Two toothed wheels on each side of a pool cleaner share one endless track; 40,000 tracks a year.

Interfaces, from the wheels' axles:

- Axles 94 mm apart, not adjustable.
- Each wheel has 42 ribs, 38.3 mm radius at the root and 41.1 at the tip, 3 mm wide at the root and 1.6 at the tip.
- Flanges on both sides, 24.8 mm apart, up to 46.5 mm radius.
- The floor is 48 mm below the axles.
- Only the rear wheel is driven. The track has to turn the front one.

It runs both ways, at about 8 m/min forward. The largest pull is 86 N, when the drive stalls. It must grip wet tiles and liner without marking them, and slide sideways a little as the cleaner turns. Expect chlorine, salt, sun and sand. The owner changes it by hand, so it must go on without a tensioner.

With fixed axles and no tensioner, the length has to come out right by itself. Round both wheels the band's middle line, at 42.4 mm radius, is 454.4 mm long. Its pitch must equal the ribs', 6.34 mm. 72 teeth give 456.7 mm, which leaves 2.3 mm of slack. 71 would be 4 mm too short. The slack lets the top run arch up a little.

I use TPU, moulded as a closed loop. It must be a polyether grade with a UV stabiliser, since polyester grades break down in warm water. It is soft enough to grip and stretch on by hand, and it needs no cords: the band is 24.4 by 2.4 mm, so 86 N is only 1.5 MPa.

Outside, 48 lugs rise 4.4 mm to reach the floor past the flanges. They zigzag by 3 mm, so each one meets the floor gradually and also holds sideways. A low middle rib ties them together. Four slides round the loop form the lugs, and the softness of the material lets those at the joints bend free.

The part in CadQuery (millimetres):

```python
"""Track. A toothed band with zigzag lugs and a low middle rib. It is moulded round, and drawn as it lies, with its slack top run arched.
The origin lies midway between the two axles, at their height; x runs along the track, y up, and z across it from one edge."""

import math
import cadquery as cq

DRAFT = 0.6
SLOPE = math.tan(math.radians(DRAFT))
AXLE_Y = 47
AXLE_Z = 48
TRACK_WIDTH = 24.4
TRACK_ARCH = 9
TRACK_RIB = (2.4, 2)
BAND_IN, BAND_OUT, TOOTH_R, LUG_R = 41.2, 43.6, 38.8, AXLE_Z
LUGS, LUG_FOOT, LUG_TOP, LUG_JOG, TRACK_TEETH = 48, 5.4, 1.8, 3, 72


def polar(r, degrees, about=(0, 0)):
    return (about[0] + r * math.cos(math.radians(degrees)), about[1] + r * math.sin(math.radians(degrees)))


def outline(points, z):
    """A closed wire through corners (x, y) at height z."""
    return cq.Wire.makePolygon([cq.Vector(x, y, z) for x, y in points], close=True)


def both_ways(shape, height):
    """An extrusion that has draft each way from its middle."""
    d = -SLOPE * height / 2
    return cq.Solid.makeLoft([shape(d, 0), shape(0, height / 2), shape(d, height)], True)


ARCH_R = (AXLE_Y ** 2 + TRACK_ARCH ** 2) / (2 * TRACK_ARCH)
ARCH_TURN = math.degrees(math.asin(AXLE_Y / ARCH_R))
BAND_R = (BAND_IN + BAND_OUT) / 2
WRAP = math.radians(180 - ARCH_TURN) * BAND_R
TRACK_LENGTH = 2 * (AXLE_Y + WRAP + math.radians(ARCH_TURN) * (ARCH_R + BAND_R))
TRACK_PITCH, LUG_PITCH = TRACK_LENGTH / TRACK_TEETH, TRACK_LENGTH / LUGS


def on_track(s, r, along=0.0):
    """The point at radius r, s round the band from the middle of its lower run, and along further."""
    s = math.remainder(s, TRACK_LENGTH)
    way, past = math.copysign(1, s), abs(s) - AXLE_Y
    if past < 0:
        c, turn = (s, 0), -90
    elif past < WRAP:
        c, turn = (way * AXLE_Y, 0), way * math.degrees(past / BAND_R) - 90
    else:
        turn = 90 - way * math.degrees((TRACK_LENGTH / 2 - abs(s)) / (ARCH_R + BAND_R))
        c = polar(ARCH_R, turn, (0, TRACK_ARCH - ARCH_R))
    return polar(along, turn + 90, polar(r, turn, c))


def track_loop(r, z=0):
    return (
        cq.Workplane("XY", origin=(0, 0, z))
        .moveTo(AXLE_Y, -r)
        .threePointArc((AXLE_Y + r, 0), polar(r, 90 - ARCH_TURN, (AXLE_Y, 0)))
        .threePointArc((0, r + TRACK_ARCH), polar(r, 90 + ARCH_TURN, (-AXLE_Y, 0)))
        .threePointArc((-AXLE_Y - r, 0), (-AXLE_Y, -r))
        .close()
    )


jogs = [(0, 0), (0.24, 0), (0.41, 1), (0.59, 1), (0.76, 0), (1, 0)]  # share of the width, share of the jog
foot, crest = (BAND_OUT - 0.9, LUG_FOOT / 2 + 0.3), (LUG_R - 0.06, LUG_TOP / 2)
section = [(foot[0], -foot[1]), (crest[0], -crest[1]), crest, foot]


def lug(s):
    return cq.Solid.makeLoft(
        [outline([on_track(s, r, a + (jog - 0.5) * LUG_JOG) for r, a in section], part * TRACK_WIDTH) for part, jog in jogs],
        True,
    )


def tooth(s):
    def shape(d, z):
        corners = [(BAND_IN + 0.6, -2.2 - d), (TOOTH_R - d, -0.9 - d), (TOOTH_R - d, 0.9 + d), (BAND_IN + 0.6, 2.2 + d)]
        return outline([on_track(s, r, a) for r, a in corners], z)

    return both_ways(shape, TRACK_WIDTH)


rib = track_loop(BAND_OUT + TRACK_RIB[1], TRACK_WIDTH / 2).extrude(TRACK_RIB[0] / 2, both=True)
inside = both_ways(lambda d, z: track_loop(BAND_IN - d, z).val(), TRACK_WIDTH)
teeth = cq.Workplane("XY").newObject([tooth((k + 0.5) * TRACK_PITCH) for k in range(TRACK_TEETH)])
lugs = cq.Workplane("XY").newObject([lug(k * LUG_PITCH) for k in range(LUGS)])

result = track_loop(BAND_OUT).extrude(TRACK_WIDTH).union(rib).cut(inside).union(teeth).union(lugs)
```
